Between a robot's palm and the first link of its thumb, a joint piece swings through 100° on one 2 mm pin and carries a second, square to it and 9.5 mm away, on which the link bends by 60°. The palm's fork is 6.5 mm wide with a wall 7.5 mm from the first pin, and the link's slot is 7.5 mm wide. Two 0.33 mm lines in the fork's mid-plane swing the piece either way with up to 32 N at 4.7 mm from the first pin, a spring cord of 11 N has to be tied 5.6 mm from that pin, and 40 pieces are needed a year.

Two crossed hinges and a pulley fit into one small PLA print. Round the first pin it is a drum 10.8 mm across and 6 mm thick, which leaves 0.25 mm to each side of the fork and about 2 mm to the wall. A V-groove in its rim guides both lines at 4.7 mm radius, so 32 N gives 0.15 N m of swing. The lines are knotted in a 1.5 mm cross hole, 3.3 mm from the pin.

The second hinge is an eye 8.6 mm across and 7 mm wide, which fills the link's slot but for 0.25 mm each side. Another 1.5 mm hole takes the spring's cord.

One side of the eye is cut flush with the drum. That gives a flat face for the bed, and the piece needs no supports. Both pin holes are drilled to 2.2 mm afterwards, so that the piece turns freely.

The model, in FreeCAD:

```python
"""Thumb knuckle. A knuckle with a pulley, by which two tendons swing the thumb both ways."""

import FreeCAD as App
import Part
from FreeCAD import Vector

X, Y = Vector(1, 0, 0), Vector(0, 1, 0)

KNUCKLE = 9.5
PIN_HOLE = 2.2
LINE_HOLE = 1.5
RETURN_KNOT = -5.6
SWING_R, SWING_KNOT = 4.7, -3.3
FAR = (-50, 50)


def disc(axis, d, span, z=0):
    """Round bosses or holes along an axis."""
    start, end = span
    return Part.makeCylinder(d / 2, end - start, axis * start + Vector(0, 0, z), axis)


profile = [(0, -3), (SWING_R + 0.7, -3), (SWING_R + 0.7, -1), (SWING_R - 0.15, 0), (SWING_R + 0.7, 1), (SWING_R + 0.7, 3), (0, 3)]
points = [Vector(r, y, 0) for r, y in profile]
pulley = Part.Face(Part.makePolygon(points + points[:1])).revolve(Vector(0, 0, 0), Y, 360)

body = Part.makeBox(7, 6, KNUCKLE, Vector(-3.5, -3, -KNUCKLE))
boss = disc(X, 8.6, (-3.5, 3.5), -KNUCKLE)
boss = boss.cut(Part.makeBox(20, 7, 20, Vector(-10, -10, -KNUCKLE - 10)))

knuckle = pulley.fuse([body, boss]).removeSplitter()
knuckle = knuckle.cut([
    disc(Y, PIN_HOLE, FAR),
    disc(X, PIN_HOLE, FAR, -KNUCKLE),
    disc(Y, LINE_HOLE, FAR, RETURN_KNOT),
])

# The seam of this hole lies to the side, clear of the bottom of the groove
swing_hole = disc(X, LINE_HOLE, FAR, SWING_KNOT)
swing_hole.rotate(Vector(0, 0, SWING_KNOT), X, -90)
knuckle = knuckle.cut(swing_hole)

result = knuckle.removeSplitter()
Part.show(result)
```
